- Protects the driver board at the back of a robot joint and takes heat from it.
- Datum: the rear housing's rim, z = 0, z running back. The rim is Ø53 outside and Ø50 inside, 3 deep.
- Four M2 posts on Ø44, at 34°, 146°, 214° and 304°, end at z = 10.
- Board Ø47, z = 5.5 to 7.1. Its six transistors, each 3.3 square, top out at z = 8.1 and shed about 3 W at peak current.
- Power socket at 90°: 9.9 wide, z = 0.3 to 5.5. Its mouth faces outwards at radius 24.9.
- Two CAN sockets at 90°, side by side at 9 mm pitch, middles 17.7 from the axis. Each is 4.25 radially x 5.75, and tops out at z = 11.25. Plugs enter from behind; their latches, on the outer side, must be reached by thumb.
- Indoor use, plugged and unplugged by hand.
- Volume: 2,000 a year.

This cover is a cup with openings, turned from 6061-T6 and milled, because aluminium spreads the transistors' heat. The wall is 1.5 thick, and the floor 2, resting on the posts at z = 10. That leaves 1.9 mm over the transistors for a soft thermal pad. At 6 W/m K over their 65 mm² it passes 3 W with about 15 K of rise.

A Ø49.93 spigot centres the cover in the rim. The shoulder stays 0.15 off the rim, so the screws seat it on the posts. Four countersunk holes follow their uneven angles, which allow one position only.

The power socket gets a notch 10.5 wide, open towards the front so the cover can slide over it. The CAN windows are also 0.3 larger than their sockets all round. A recess 1.2 deep and 20 wide thins the floor there to 0.8, so the sockets stand 0.45 above it and the latches are within reach.

The model, in build123d:

```python
"""Rear cover.

Built with z = 0 on the spigot's front end, 2 in front of the rear housing's rim, and +z toward the back.
Sizes ending in _AT count from the face of the joint's front ring, which puts the rim at COVER_AT = 61.5.
"""

import math
from build123d import *

OD = 53
RING_T, GEAR_L, MOTOR_L, REAR_L, COVER_L = 5, 20.5, 22, 14, 12
GEAR_AT = RING_T
SPLINE_AT = GEAR_AT + GEAR_L
REAR_AT = SPLINE_AT + MOTOR_L
COVER_AT = REAR_AT + REAR_L
EDGE = 0.3
SEAM = 0.2
WIDE_FIT = 0.07  # play of the cover's pilot
GAP = 0.15  # left open beside a clamped part, so that the screws bear on it
CLEAR = {2: 2.2, 2.5: 2.7, 3: 3.2, 4: 4.2}
SUNK_HEAD = {2: (4.5, 1.3), 2.5: (5.6, 1.5)}  # countersunk screws: head diameter and key
DECK_AT = 58.5
DECK_D = 50
STANDOFF_L = 8
COVER_BORE, COVER_FLOOR_T, COVER_SPIGOT_ID, COVER_SPIGOT_L = 50, 2, 48.4, 2
COVER_PCD = 44
PILLAR_TURNS = (34, 146, 214, 304)
POWER_TURN, WINDOW_GAP = 90, 0.3  # all three sockets lie on this side, and fill their openings but for this gap
THUMB_R, THUMB_W, THUMB_DEPTH, THUMB_CORNER_R, WINDOW_CORNER_R = 12.5, 20, 1.2, 3, 0.75  # a recess bares the CAN plugs' latches
SHIELD_T = 0.5
DRIVER_AT = DECK_AT + SHIELD_T + STANDOFF_L
CAN_R = 17.7
CAN_PITCH = 9
XT_W = 9.9
GH_W = 5.75
GH_DEPTH = 4.25
POWER_NOTCH_W, NOTCH_END_AT = XT_W + 2 * WINDOW_GAP, DRIVER_AT + WINDOW_GAP


def polar(r, angle):
    return r * math.cos(math.radians(angle)), r * math.sin(math.radians(angle))


def spots(pcd, turns):
    return [polar(pcd / 2, turn) for turn in turns]


def section(*corners):
    """Half section of a round piece, from corners (diameter, z)."""
    with BuildSketch(Plane.XZ) as half:
        Polygon(*[(d / 2, z) for d, z in corners], align=None)
    return half.sketch


def rims(piece, *corners):
    """The circular edges at corners (diameter, z)."""
    circles = piece.edges().filter_by(GeomType.CIRCLE)
    return [e for e in circles if any(abs(2 * e.radius - d) < 1e-3 and (e.arc_center - Vector(0, 0, z)).length < 1e-3 for d, z in corners)]


end = COVER_SPIGOT_L + COVER_L
floor, spigot, shoulder = end - COVER_FLOOR_T, DECK_D - WIDE_FIT, COVER_SPIGOT_L + GAP
neck, flare = COVER_SPIGOT_L + 1, COVER_BORE - COVER_SPIGOT_ID
with BuildPart() as cover:
    revolve(section((COVER_SPIGOT_ID, 0), (spigot, 0), (spigot, shoulder), (OD, shoulder), (OD, end), (0, end), (0, floor),
                    (COVER_BORE, floor), (COVER_BORE, neck + flare), (COVER_SPIGOT_ID, neck)), Axis.Z)
    chamfer(rims(cover, (OD, end)), EDGE)
    chamfer(rims(cover, (OD, shoulder), (spigot, 0)), SEAM)
    with BuildSketch(), PolarLocations(OD / 2, 1, POWER_TURN):  # notch for the power socket
        Rectangle(OD / 4, POWER_NOTCH_W)
    extrude(amount=NOTCH_END_AT - COVER_AT + COVER_SPIGOT_L, mode=Mode.SUBTRACT)
    with BuildSketch(Plane.XY.offset(end)), PolarLocations(THUMB_R + THUMB_W / 2, 1, POWER_TURN):
        RectangleRounded(THUMB_W, THUMB_W, THUMB_CORNER_R)
    extrude(amount=-THUMB_DEPTH, mode=Mode.SUBTRACT)
    with BuildSketch(Plane.XY.offset(end)), PolarLocations(CAN_R, 1, POWER_TURN), GridLocations(0, CAN_PITCH, 1, 2):  # windows for the CAN sockets
        RectangleRounded(GH_DEPTH + 2 * WINDOW_GAP, GH_W + 2 * WINDOW_GAP, WINDOW_CORNER_R)
    extrude(amount=-COVER_FLOOR_T, mode=Mode.SUBTRACT)
    with Locations((0, 0, end)), Locations(*spots(COVER_PCD, PILLAR_TURNS)):
        CounterSinkHole(CLEAR[2] / 2, SUNK_HEAD[2][0] / 2, 2 * COVER_FLOOR_T, 90)

result = cover.part
```
